The side skin of our robot's cabinet is 1.5 mm sheet with an opening 836 mm wide and 718 mm high for a pair of doors. Its long edges need stiffening, and the doors need something to seal against at top and bottom. One design should serve both edges.

Measure depth from the skin's outer face and height from the opening's edge, positive into the opening. The doors begin at 2 mm height, and their folded edges end at 15 mm depth. A foam strip, 18 mm wide and 6 mm thick, must be pressed to 4 mm behind them. A centre post, 3 mm thick and lying between 19 and 22 mm depth, is welded between the two edges and takes the latch's pull.

A frame tube runs 8 mm outside the lower edge. Upright tubes stand 23 mm or more beyond the opening's ends. Splash and mist are normal; 400 a year.

An angle folded from 3 mm S235 stiffens the edge and carries the seal. Its web stands on the back of the skin and runs to 22 mm depth. Its leg turns up behind the doors.

The leg's front face is at 19 mm depth, 4 mm behind the doors' edges, which is the foam's pressed thickness. The leg is 25 mm high overall. With 6 mm taken by the web and the bend, 19 mm of flat remains for the 18 mm strip. But this flat begins at 2 mm height, just where the doors do: their folded edges, 1.5 mm thick, would press only the strip's outermost 1.5 mm, and a door that hangs 1.5 mm too near the opening's edge would miss it. So the strip is stuck on 2 mm nearer that edge, from 0 to 18 mm height. Its margin then lies on the bend, which comes forward by no more than 0.8 mm there, and the doors still press it on the flat, 2 mm in from its margin, so that one which hangs 1.5 mm off still meets it. The leg is as thick as the centre post and lies at the same depth, so the post butts against its edge and is welded there.

The web starts 4 mm outside the opening's edge and leaves 4 mm to the frame tube. At 850 mm long, the sill passes each end of the opening by 7 mm. It needs one bend, has no holes, and fits either edge when turned over.

CAD program (CadQuery, mm):

```python
"""Door sill."""

import cadquery as cq

SKIN = 1.5
DOOR_FRONT = 107
DOOR_REAR = 941
SILL_T = 3
SILL_LEG = 25
SILL_DEEP = 22


def make_door_sill():
    """Its web stands on the back of the skin, whose outer face is y = 0; its leg rises behind the doors. The opening's edge is at z = 4,
    and the foam strip is stuck on the leg from there to z = 22."""
    r = 2 * SILL_T  # outside of the bend; the inside radius is SILL_T
    return (
        cq.Workplane("YZ")
        .moveTo(SKIN, 0)
        .lineTo(SILL_DEEP - r, 0)
        .tangentArcPoint((SILL_DEEP, r), relative=False)
        .lineTo(SILL_DEEP, SILL_LEG)
        .lineTo(SILL_DEEP - SILL_T, SILL_LEG)
        .lineTo(SILL_DEEP - SILL_T, r)
        .tangentArcPoint((SILL_DEEP - r, SILL_T), relative=False)
        .lineTo(SKIN, SILL_T)
        .close()
        .extrude((DOOR_REAR - DOOR_FRONT) / 2 + 8, both=True)
    )


result = make_door_sill()
```
